A gas spring holds a machine's engine hood open. Its upper end is pinned under the hood's roof, which is thin sheet steel and would dent if the spring pushed on one spot. Design the part between spring and roof.

- The spring's pin lies 32 mm below the roof's inner face, measured square to it.
- The roof ends in front at a welded seam, about 31 mm ahead of the pin, measured along the roof.
- The pin is a shoulder screw: an 8 mm shoulder that ends against this part, then an M6 thread 11 mm long with a 6 mm high nut.
- The spring pushes with 400 N when extended and about 510 N when the hood is shut, then at about 50 degrees to the roof.
- The push turns relative to the roof as the hood swings through 80 degrees.
- The machine shakes constantly.
- 60 a year.

Thin sheet needs the push spread over a length, so I make a long rib that stands on edge and is welded along the roof. It is flat S235, laser-cut.

The screw sets the thickness. Its 11 mm thread must pass through the rib and fill a 6 mm nut, which leaves 5 mm, so the rib is 4.8 mm. The hole is 6.6 mm, and the 8 mm shoulder seats on its rim.

The rib runs 373 mm along the roof, from the front seam to well behind the pin. It is deepest at the pin, with 13 mm of steel below the hole's middle, and tapers to 12 mm at the far end. Toward the rear the stiffness therefore fades out gradually.

The front end needs more care, because the rib is deep there. If it ended 22 mm ahead of the pin, it would be almost square, 33 mm deep within 6 mm, and 9 mm short of the roof's seam. The bare strip of sheet between them would do the bending, and could crack as the machine shakes. So the rib's edge along the roof runs on to 30 mm ahead of the pin, and its end is welded to the seam. The 1 mm left between them lets the rib fit, and the weld closes it.

The model, in build123d:

```python
"""Hood rib, drawn from the machine's y, which runs to the rear, and z, which runs up. They become the solid's x and y, and its thickness runs along its z.

The roof's inner face passes through HOOD_TOP and rises to the rear by HOOD_SLOPE degrees; the pin is at HOOD_STAY_EYE.
"""

import math
from functools import cache
from build123d import *

def polar(radius, angle, centre=(0, 0)):
    return centre[0] + radius * math.cos(math.radians(angle)), centre[1] + radius * math.sin(math.radians(angle))


T5 = 4.76
CLEAR = {3: 3.4, 4: 4.5, 5: 5.5, 6: 6.6, 8: 9, 10: 11, 12: 13.5, 16: 17.5, 20: 22}
HOOD_TOP = (240, 1084)
HOOD_SLOPE = 11.3
HOOD_STAY_EYE = (243, 1052)


def outline(*corners):
    """A face in XY through corners (u, v); a third number rounds that corner."""
    points = [Vector(c[0], c[1]) for c in corners]
    if sum(a.cross(b).Z for a, b in zip(points, points[1:] + points[:1])) < 0:
        return outline(*corners[::-1])
    turns = []
    for k, p in enumerate(points):
        r = corners[k][2] if len(corners[k]) > 2 else 0
        back, on = (points[k - 1] - p).normalized(), (points[(k + 1) % len(points)] - p).normalized()
        half = math.acos(max(-1, min(1, back.dot(on)))) / 2
        run = r / math.tan(half) if r else 0
        turns.append((p + back * run, p + (back + on).normalized() * (r / math.sin(half) - r) if r else None, p + on * run))
    edges = []
    for (start, mid, end), following in zip(turns, turns[1:] + turns[:1]):
        if mid is not None:
            edges.append(Edge.make_three_point_arc(start, mid, end))
        if (following[0] - end).length > 1e-6:
            edges.append(Edge.make_line(end, following[0]))
    return Face(Wire(edges))


def holes(d, spots, on=Plane.XY, depth=None):
    """Holes at (u, v) of a plane: through everything, or so deep to both sides of it."""
    with Locations(*[on.location * Pos(u, v) for u, v in spots]):
        if depth:
            Cylinder(d / 2, 2 * depth, mode=Mode.SUBTRACT)
        else:
            Hole(d / 2)


X = Vector(1, 0, 0)
Z = Vector(0, 0, 1)


def onto(plane, point, way):
    """Where a point, moved along way, meets a plane."""
    return Vector(point) + way * ((plane.origin - Vector(point)).dot(plane.z_dir) / way.dot(plane.z_dir))


SLOPE = Vector(0, *polar(1, HOOD_SLOPE))
HOOD_ROOF = Plane(origin=(0, *HOOD_TOP), x_dir=X, z_dir=X.cross(SLOPE))


@cache
def make_hood_rib():
    y, z = HOOD_STAY_EYE
    front, rear = [(u, onto(HOOD_ROOF, (0, u, 0), Z).Z) for u in (y - 36, y + 330)]  # its front end is welded to the roof's seam
    with BuildPart() as rib:  # it spreads the gas spring's push along the roof
        extrude(outline(front, rear, (rear[0], rear[1] - 12, 5), (y + 8, z - 13, 13), (y - 13, z - 13, 13)), T5)
        holes(CLEAR[6], [HOOD_STAY_EYE])
    return rib.part


result = make_hood_rib()
```
